A wheeled X-ray table stands on one leg frame at each end. Sizes are across the table from its middle, and up from the floor. Two castor blocks, 25 mm square and 36 mm high, sit at -297 and 271 mm with their undersides at 152 mm. A cross tube of 50 mm diameter joins the two frames at -20 mm, 186 mm up. The table's side rails start 279 mm either side, with undersides at 668 mm; the top's underside is at 686 mm. An end bar with a screw seat 22 mm from the frame takes M8 screws at -236, 0 and 236 mm, 678 mm up. A 250 kg patient may put the full 2.45 kN on one frame, as far out as 318 mm. It is used indoors and wiped daily. We make 240 a year.

One flat plate can hold everything in place, so the frame is laser-cut from a single 12 mm sheet, tapped in a jig and powder-coated after welding. That thickness also gives the M8 screws one and a half diameters of thread.

The outline is a C with its upright on one side, 125 mm wide. The far load then hangs on the top arm, 66 mm deep. At the middle screw hole, 2.45 kN x 0.318 m = 779 N m gives about 130 MPa. S355 leaves a factor of 2.7, where S235 would leave 1.8. In the upright the same load makes about 45 MPa. Large radii, 104 and 116 mm, lead the arms into the upright.

The top edge is stepped: shoulders at 668 mm carry the side rails, and the middle rises between them to 686 mm under the table top. Two notches in the lower edge take the castor blocks, so these weld in on three sides.

CAD program (build123d, mm):

```python
"""Table leg, built lying flat: x runs across the table from its middle, y up from the floor."""

from build123d import *

TABLE_W = 686
SIDE_RAIL = (64, 33)
SIDE_RAIL_Z = 668
END_BAR = 30
END_SCREWS = (-236, 0, 236)
END_SCREW_Z = -5
TOP_Z = 686
LEG_T, LEG_Z = 12, 152
BOSS, BOSS_H, BOSS_X = 25, 36, (-297, 271)


def outline(*corners):
    """A polygon; a third number rounds that corner."""
    with BuildSketch() as shape:
        Polygon(*[c[:2] for c in corners], align=None)
        for c in corners:
            if len(c) > 2:
                fillet(shape.vertices().sort_by_distance((c[0], c[1], 0))[0], c[2])
    return shape.sketch


def circles(d, spots, mode=Mode.SUBTRACT):
    with Locations(*spots):
        Circle(d / 2, mode=mode)


RAIL_INNER = TABLE_W / 2 - SIDE_RAIL[0]
BAR_Z = SIDE_RAIL_Z + END_BAR / 2
LEG_LINE = [(-346, LEG_Z, 14), (314, LEG_Z, 16), (314, SIDE_RAIL_Z), (RAIL_INNER - 0.5, SIDE_RAIL_Z), (RAIL_INNER - 0.5, TOP_Z), (0.5 - RAIL_INNER, TOP_Z), (0.5 - RAIL_INNER, SIDE_RAIL_Z), (-318, SIDE_RAIL_Z),
            (-318, 598, 22), (-246, 620, 80), (189, 620, 104), (189, 251, 116), (-216, 211, 200), (-346, 211, 34)]

with BuildPart() as leg:
    with BuildSketch():
        add(outline(*LEG_LINE))
        with Locations(*[(x, LEG_Z) for x in BOSS_X]):
            Rectangle(BOSS, 2 * BOSS_H, mode=Mode.SUBTRACT)
        circles(8, [(x, BAR_Z + END_SCREW_Z) for x in END_SCREWS])
    extrude(amount=LEG_T)

result = leg.part
```
